- A fixed pin on which a suspension arm of a driverless carrier swings 3° each way.
- Datum: the middle of the arm's boss, on the pin's axis.
- Arm side: two bronze bushes of 20 mm bore, each reaching from 2 to 20 mm out from the middle.
- Chassis side: two steel seats with 20 mm bores, each from 20.2 to 39.25 mm out. An M6 set screw comes down onto the pin in the middle of each seat, 29.7 out.
- Way out: on the head's side the carrier's side frame stands 84 mm from the middle. It has a window there, whose lower edge lies 10 mm below the pin's axis.
- Load: 3.1 kN across the pin, shared by the bushes.
- Site fitters must be able to draw it out after years of use in dust.
- Yearly need: 800.

Bending does not decide this pin. Half the load, 1.55 kN, acts 18.7 mm from the middle of a seat, which gives 29 N m and 37 MPa in a 20 mm pin. Wear decides it: small swings in dust, always on the same spot. I turn it from C45, harden the surface by induction and grind it to 19.96, which leaves 0.04 mm in the bores.

A 25 mm head, 4 thick, stops it against one seat. The shank is 78.5 long and ends flush with the other. A shallow groove under the head lets the grinding wheel run out, and a 1 mm chamfer leads the far end in.

Each set screw lands in a groove 7 wide and 17 in diameter. It holds the pin endways there. The burr that it raises lies up to 1.5 mm below the ground surface, so it does not lock the pin in seats and bushes.

The round head lies flat on its seat and the far end is flush, so on a plain pin a puller would have no hold. The head's face therefore has an M8 thread, 12 deep on the axis and cut before hardening, for the site fitters' slide hammer. The head also catches the lower edge of the side frame's window by 2.5 mm after 41 mm of travel, with the pin still in one bush and one seat. A smaller head is no cure, as the shank itself clears that edge by only 0.02 mm. The pin comes out only once the edge is cut 5 mm lower, which I ask of the side frame's designer; the head then clears it by 2.5 mm.

The model, in build123d:

```python
"""Pivot pin."""

from build123d import *

SIDES = (-1, 1)  # toward the far end and toward the head
PIVOT_D = 20
PIVOT_PLAY = 0.04
BOSS_L = 36
BUSH_FLANGE = 2
SEAT_T = 19.05
SEAT_AT = BOSS_L / 2 + BUSH_FLANGE + 0.2 + SEAT_T / 2
GROOVE_D, GROOVE_W = 17, 7
PULL_D, PULL_DRILL, PULL_TAP = 8, 6.8, 12  # M8 thread in the head's face, for a slide hammer


def turned(profile):
    """The half section of a turned piece from its corners (radius, z)."""
    with BuildSketch(Plane.XZ) as sketch:
        Polygon(*profile, align=None)
    return sketch.sketch


def hoop(d, z0, z1, outside):
    """The corners of the ring that a groove takes out."""
    return [(d / 2, z0), (outside / 2, z0), (outside / 2, z1), (d / 2, z1)]


PIN_END = SEAT_AT + SEAT_T / 2
PIVOT_R = (PIVOT_D - PIVOT_PLAY) / 2
PIVOT_PIN = [(0, -PIN_END), (PIVOT_R - 1, -PIN_END), (PIVOT_R, 1 - PIN_END), (PIVOT_R, PIN_END), (12.5, PIN_END), (12.5, PIN_END + 3.5), (12, PIN_END + 4), (0, PIN_END + 4)]
PIVOT_GROOVES = [(GROOVE_D, s * SEAT_AT - GROOVE_W / 2, s * SEAT_AT + GROOVE_W / 2) for s in SIDES] + [(PIVOT_D - 1, PIN_END - 2, PIN_END)]

with BuildPart() as part:
    revolve(turned(PIVOT_PIN), Axis.Z)
    for groove in PIVOT_GROOVES:
        revolve(turned(hoop(*groove, 2 * PIVOT_D)), Axis.Z, mode=Mode.SUBTRACT)
    with Locations((0, 0, PIN_END + 4)):
        Cylinder(PULL_D / 2, PULL_TAP, align=(Align.CENTER, Align.CENTER, Align.MAX), mode=Mode.SUBTRACT)
        Cylinder(PULL_DRILL / 2, PULL_TAP + 4, align=(Align.CENTER, Align.CENTER, Align.MAX), mode=Mode.SUBTRACT)

result = part.part
```
